Two ribs in the drone's centre wing pass its lift to the pod. Measure aft from the leading edge and up from the flat underside, in mm.

The chord is 540. Outer height is 39 at 50 aft, 56 at 100, 67 at 200, 61 at 300 and 50 at 356, then a straight 15° slope to the trailing edge. Skins are 0.46 thick. A nose strip fills the first 12 inside, a rear strip the last 24.

Carbon spars pass through: 46 diameter at 200 aft, 41 up; 20 diameter at 375 aft, 21 up. Cross beams 25.4 wide end in the rib at 46 and 449 aft, from 5.5 to 14.8 up. The front one can bring 1.2 kN into each rib. Seven leads, up to 7.5 thick, cross from 89 to 139 aft, 24 to 25 up.

Eighty a year.

The hard spot is between front beam and main spar: 1.2 kN has to cross 154 mm of rib, and the cable window lies in the way. Only 11.5 mm of web remains below the window and about 12 mm above its front corner. Half that load over half the window bends the lower strip at about 190 MPa without the skins, far beyond plywood. I use 7075-T6, 4.76 mm thick.

The window is 66 × 28 mm with 11 mm corners, which ease the stress and let a rubber edging follow them. Beam ends sit in closed openings with 0.1 mm of glue room, so they bear on metal both upward and downward. Spar holes are 0.2 mm over size for glue.

Behind the main spar the load is lower, and two round holes of 49 and 41 mm save mass. The profile is flat, so it is cut by laser. It is anodised because bare aluminium corrodes against carbon.

The model, in FreeCAD:

```python
"""Root rib, drawn flat: x points forward, with the wing's leading edge at x = -15, and y points up from its flat underside."""

import math
import FreeCAD as App
import Part
from FreeCAD import Vector


def sin(angle):
    return math.sin(math.radians(angle))


def tan(angle):
    return math.tan(math.radians(angle))


SKIN = 1
CENTRE_SKIN = 0.46
BOND = 0.1
FRAME_PLY = 9
ROOT_CHORD = 540
CREST_X, CREST, THICK = -215, 0.37, 0.126  # the line of greatest thickness, as a share of the chord
WEDGE, WEDGE_ANGLE = 0.34, 15  # the straight rear of the section
WING_LE = round(CREST_X + CREST * ROOT_CHORD)
WING_TE = WING_LE - ROOT_CHORD
CENTRE_RIBS = (150, 510)
ROOT_RIB_T = 4.76
SPAR_Z = 41
SPAR_D = 46
REAR_X = -390
REAR_Z = 21
REAR_D = 20
NOSE_STRIP = (12, 6)
REAR_STRIP = (4, 24)
LANE_Z = 24
LANE_WINDOW, LANE_WINDOW_R = ((-162, -96), (LANE_Z - 12, LANE_Z + 16)), 11
BEAM = (25.4, 2 * CENTRE_RIBS[0] + ROOT_RIB_T, 14.29)
BEAM_STEP = 5
REAR_FRAME_X, FRONT_FRAME_X = -489, -45
CAP_BAR = (31.75, 190, 15.88)
WING_BOLT_X = (FRONT_FRAME_X - CAP_BAR[0] / 2, REAR_FRAME_X + FRAME_PLY + CAP_BAR[0] / 2)


def window(xs, ys, r):
    """A rounded rectangle between limits, as thick as the rib."""
    box = Part.makeBox(xs[1] - xs[0], ys[1] - ys[0], ROOT_RIB_T, Vector(xs[0], ys[0], 0))
    return box.makeFillet(r, [e for e in box.Edges if e.BoundBox.ZLength > ROOT_RIB_T / 2])


def hole(x, y, d):
    return Part.makeCylinder(d / 2, ROOT_RIB_T, Vector(x, y, 0))


def spline(points):
    curve = Part.BSplineCurve()
    curve.interpolate(Points=points, Parameters=[float(k) for k in range(len(points))])
    return curve


def bezier(poles, t):
    """The point and the direction at t."""
    while len(poles) > 2:
        poles = [a + (b - a) * t for a, b in zip(poles, poles[1:])]
    along = poles[1] - poles[0]
    return poles[0] + along * t, along * (1 / along.Length)


def offset_run(curves, inset, steps):
    points = [bezier(poles, k / count) for poles, count in zip(curves, steps) for k in range(count)] + [bezier(curves[-1], 1)]
    run = [p + Vector(along.y, -along.x, 0) * inset for p, along in points]
    along = points[-1][1]
    run[-1] = run[-1] - along * (run[-1].y / along.y)
    return run


def wing_curve(chord, inset=0):
    """Where the straight rear starts, and the curve from its end to the leading edge, above the lower skin."""
    knee, top = Vector(WEDGE, WEDGE * tan(WEDGE_ANGLE), 0), Vector(1 - CREST, THICK - SKIN / ROOT_CHORD, 0)
    rear = [knee, Vector(top.y / tan(WEDGE_ANGLE), top.y, 0), top]
    front = [top, Vector(0.8, top.y, 0), Vector(0.96, 0.07, 0), Vector(1, 0, 0)]
    return Vector(inset / sin(WEDGE_ANGLE), 0, 0), offset_run([[p * chord for p in c] for c in (rear, front)], inset, (8, 14))


def wing_runs(inset):
    start, curve = wing_curve(ROOT_CHORD, inset)
    points = [Vector(WING_TE + p.x, CENTRE_SKIN + p.y, 0) for p in [start] + curve]
    return points[:2], points[1:]


def surface_height(x):
    """The height of the upper surface at x, forward of the straight rear."""
    curve = spline(wing_runs(0)[1])
    low, high = curve.FirstParameter, curve.LastParameter
    for _ in range(40):
        t = (low + high) / 2
        low, high = (t, high) if curve.value(t).x < x else (low, t)
    return curve.value(t).y


def rib_blank():
    """The inside of the skins, up to the strips in its edges."""
    straight, curve = wing_runs(CENTRE_SKIN + BOND)
    outline = Part.Wire([
        Part.LineSegment(*straight).toShape(),
        spline(curve).toShape(),
        Part.LineSegment(curve[-1], straight[0]).toShape(),
    ])
    rear, front = straight[0].x + REAR_STRIP[1] + BOND, curve[-1].x - NOSE_STRIP[0] - BOND
    blank = Part.Face(outline).extrude(Vector(0, 0, ROOT_RIB_T))
    return blank.common(Part.makeBox(front - rear, 400, ROOT_RIB_T + 2, Vector(rear, -200, -1)))


def lighten(xs, webs):
    heights = [(x, surface_height(x)) for x in xs]
    return [hole(x, high / 2, round(high) - webs) for x, high in heights]


cuts = [
    hole(CREST_X, SPAR_Z, SPAR_D + 0.2),
    hole(REAR_X, REAR_Z, REAR_D + 0.2),
    window(*LANE_WINDOW, LANE_WINDOW_R),
]
cuts += lighten((-275, -338), webs=16)
for x in WING_BOLT_X:
    cuts.append(window((x - BEAM[0] / 2 - BOND, x + BEAM[0] / 2 + BOND), (CENTRE_SKIN + BEAM_STEP - BOND, CENTRE_SKIN + BEAM[2] + BOND), 0.3))

result = rib_blank().cut(cuts)
Part.show(result)
```
